- Closes the tool end of a 30 mm spindle body, clamps the front bearings' outer rings with 1 kN, and keeps out coolant and swarf without touching the 60,000 rpm shaft.
- All distances are ahead of the first bearing's front face. The bearing is 21 mm outside; only its outer ring, from 18.5 mm out, may be touched.
- Housing: front face at 8.3 mm, M27x0.75 inside thread down to 2.5 mm, 21 mm bore from 1.0 mm.
- Shaft parts: 14.5 mm across up to 2.5 mm, 18 mm from there to 6.5 mm, 14.5 mm to 9.0 mm, then 13 mm.
- About 28 L/min of dry air arrives through six 1.5 mm holes on a 24.2 mm circle, in the housing step at 1.0 mm. It must leave along the shaft.
- Spanner flats from 12.3 mm stay free. The body slides through a 30 mm holder.
- Yearly need: 3,000.

Nothing can rub at 60,000 rpm, so the seal is a stepped gap with air blowing out. Bores of 13.5, 15 and 18.5 mm follow the shaft with 0.25 mm radial and 0.5 mm axial clearance. The nose gap is 10.4 mm², so 28 L/min leaves at about 45 m/s. The bores widen rearward, and one boring bar reaches them all.

The 20.9 mm nose presses on the outer ring. The flange stops 0.4 mm short of the housing; if it seated first, the bearings would be loose. Four slots, 3 mm wide, let the air in through the nose. They open 4 x 3 x 1.8 = 21.6 mm² ahead of the housing step, twice the area of the six holes. The nose's 45 mm² face carries 1 kN at 22 MPa, and C45 needs no hardening. It is turned from bar and blackened.

Two 2 mm holes in the 29.4 mm rim take a pin spanner. Threadlocker holds and seals the thread.

CAD program (FreeCAD, mm):

```python
"""Front cap. It stands on its front face, with its axis along z; the first bearing's front face is at z = 12.1.

Names that end in _X are distances behind the face of the collet nut, which is 29.5 ahead of that bearing face.
"""

import math
import FreeCAD as App
import Part
from FreeCAD import Vector

BODY_D = 30
CAP_X = 17.4
FRONT_X = 21.2
M27 = 27
RELIEF_W = 1.5
RELIEF_OUT = 25.8
EDGE = 0.2
FRONT_SEAT = 21
BEARING_X = 29.5
INNER_LAND, OUTER_LAND = 14.5, 18.5  # what bears on the front rings
NOSE_D = 13
COLLAR_X, LABYRINTH_X, RADIAL_GAP, AXIAL_GAP = 20.5, 23, 0.25, 0.5
CAP_D, CAP_FLANGE, CAP_L = 29.4, FRONT_X - CAP_X - 0.4, BEARING_X - CAP_X
CAP_HOLE_D = 2
CAP_HOLE_Z = 1.5
CAP_HOLE_DEPTH = 2.5
CAP_BORE, CAP_NOSE_D, CAP_NOSE_Z = NOSE_D + 2 * RADIAL_GAP, FRONT_SEAT - 0.1, 9.1
STEP_BORE, STEP_Z, STEP_END = INNER_LAND + 2 * RADIAL_GAP, COLLAR_X - AXIAL_GAP - CAP_X, LABYRINTH_X - AXIAL_GAP - CAP_X
CAP_SLOTS, CAP_SLOT_W, CAP_SLOT_DEPTH = 4, 3, 2.8
CAP_RELIEF = (RELIEF_OUT, CAP_FLANGE, RELIEF_W)
CAP = ([(CAP_D, 0, 0.3), (CAP_D, CAP_FLANGE, 0.3), (M27, CAP_FLANGE), (M27, CAP_NOSE_Z, 0.5),
        (CAP_NOSE_D, CAP_NOSE_Z), (CAP_NOSE_D, CAP_L, EDGE)],
       [(CAP_BORE, 0, EDGE), (CAP_BORE, STEP_Z), (STEP_BORE, STEP_Z), (STEP_BORE, STEP_END),
        (OUTER_LAND, STEP_END), (OUTER_LAND, CAP_L, 0.1)])


def chamfered(section):
    """The outside and the inside of a section, with two points in place of each chamfered corner."""
    outside, inside = section
    loop, corners = outside + inside[::-1], []
    for k, (d, z, *size) in enumerate(loop):
        legs = [(p[0] - d, p[1] - z) for p in (loop[k - 1], loop[(k + 1) % len(loop)])]
        corners.append([(d + c * u / math.hypot(u / 2, w), z + c * w / math.hypot(u / 2, w))
                        for c in size for u, w in legs] or [(d, z)])
    return sum(corners[:len(outside)], []), sum(corners[len(outside):], [])[::-1]


def half_section(section):
    outside, inside = chamfered(section)
    points = [Vector(d / 2, 0, z) for d, z in outside + inside[::-1]]
    return Part.Face(Part.makePolygon(points + points[:1]))


def ring(outside, bore, z, width):
    base = Vector(0, 0, z)
    return Part.makeCylinder(outside / 2, width, base).cut(Part.makeCylinder(bore / 2, width, base))


def groove(d, z, width):
    return ring(2 * BODY_D, d, z, width)


def drilled(d, depth, position, direction):
    """A blind hole with its drill point, from a position along a direction."""
    hole = Part.makeCylinder(d / 2, depth, position, direction)
    point = Part.makeCone(d / 2, 0, 0.3 * d, position + direction * depth, direction)
    return hole.fuse(point)


cap = half_section(CAP).revolve(Vector(0, 0, 0), Vector(0, 0, 1), 360)
cap = cap.cut(groove(*CAP_RELIEF))

slot = Part.makeBox(4, CAP_SLOT_W, 2 * CAP_SLOT_DEPTH,
                    Vector(CAP_NOSE_D / 2 - 2, -CAP_SLOT_W / 2, CAP_L - CAP_SLOT_DEPTH))
for k in range(CAP_SLOTS):
    cap = cap.cut(slot.rotated(Vector(0, 0, 0), Vector(0, 0, 1), k * 360 / CAP_SLOTS))

for side in (1, -1):
    cap = cap.cut(drilled(CAP_HOLE_D, CAP_HOLE_DEPTH, Vector(side * CAP_D / 2, 0, CAP_HOLE_Z),
                          Vector(-side, 0, 0)))  # for a pin spanner

result = cap.removeSplitter()
Part.show(result)
```
